Three motor leads lie in an open channel along each rear arm of a folding drone. This strip hides and holds them. Datum: hinge axis at the arm's underside, x toward the motor, z up; mm.
- The arm is moulded in PA6-GF30. Its channel is 4.3 wide with its floor at z = 1.
- A recess 5.0 wide, from z = 5.3 to the arm's top at 6.2, runs from x = 5.3 into the motor's round cup, which has a radius of 8 about x = 75.5.
- The motor's bell turns above z = 6.6, so nothing may stand above the arm.
- The leads form a bundle 1.5 thick.
- The strip stays on for life and must not rattle or lift.
- Left and right arms should share it; 100,000 a year.

For a joint that lasts, I weld the strip to the arm by ultrasound, and that wants the same plastic: PA6-GF30, moulded in a plain two-plate tool.

The strip is 4.9 mm wide, with 0.05 mm of play a side, and 0.9 mm thick, so it fills the recess flush and stays 0.4 mm under the bell. About 0.25 mm of each edge rests on the ledges beside the channel. Two flat faces there would have nothing to concentrate the ultrasound, so the weld would be patchy and the strip could lift. The underside therefore has a pointed ridge along each long edge, 0.25 mm wide at its root and 0.2 mm high, which melts away as the strip sinks flush. Nylon welds best with a taller ridge, but the ledge has no room for a wider root. The strip carries next to no load, though: at only 5 MPa, two seams 61 mm long and 0.25 mm wide hold about 150 N.

Over 60 mm long and this thin, it would bend easily in handling. A rib 0.8 mm wide and 0.6 mm deep runs along the middle of its underside. It leaves 3.7 mm above the channel's floor, ample for the bundle, and the gate's stub can hang there too.

The motor end is cut to an 8.05 mm radius, to follow the cup. The strip is symmetrical about its length, so one mould serves both arms.

The model, in CadQuery:

```python
"""Rear wire cover."""

from math import radians, tan
import cadquery as cq

ARM_H = 6.2
ARM_WALL = 1
POD_R = 9
REAR_LENGTH = 75.5
LID_T = 0.9
LID_START = 5.6
LID_W = 5
LID_RIB = 0.6
LID_RIDGE = 0.2


def wire_cover():
    """Closes the lead channel from above."""
    length, under = REAR_LENGTH, ARM_H - LID_T
    start = LID_START - 0.2
    plate = cq.Workplane("XY", origin=(start, 0, under)).box(
        length - 5.1 - start, LID_W - 0.1, LID_T, centered=(False, True, False)
    )

    # stiffening rib
    rib = cq.Workplane("XY", origin=(12, 0, under - LID_RIB)).box(
        length - 24, 0.8, LID_RIB, centered=(False, True, False)
    )

    # pointed ridges that melt in the weld
    ridge_length, ridge_width = length - 8.5 - LID_START, 0.25
    narrowing = 2 * LID_RIDGE * tan(radians(30))
    ridge = (
        cq.Workplane("XY", origin=(LID_START + ridge_length / 2, 0.05 - LID_W / 2 + ridge_width / 2, under))
        .rect(ridge_length, ridge_width)
        .workplane(offset=-LID_RIDGE)
        .rect(ridge_length - narrowing, ridge_width - narrowing)
        .loft(ruled=True)
    )

    pod = cq.Workplane("XY", origin=(length, 0, 0)).circle(POD_R - ARM_WALL + 0.05).extrude(ARM_H + 1)
    return plate.union(rib).union(ridge).union(ridge.mirror("XZ")).cut(pod)


result = wire_cover()
```
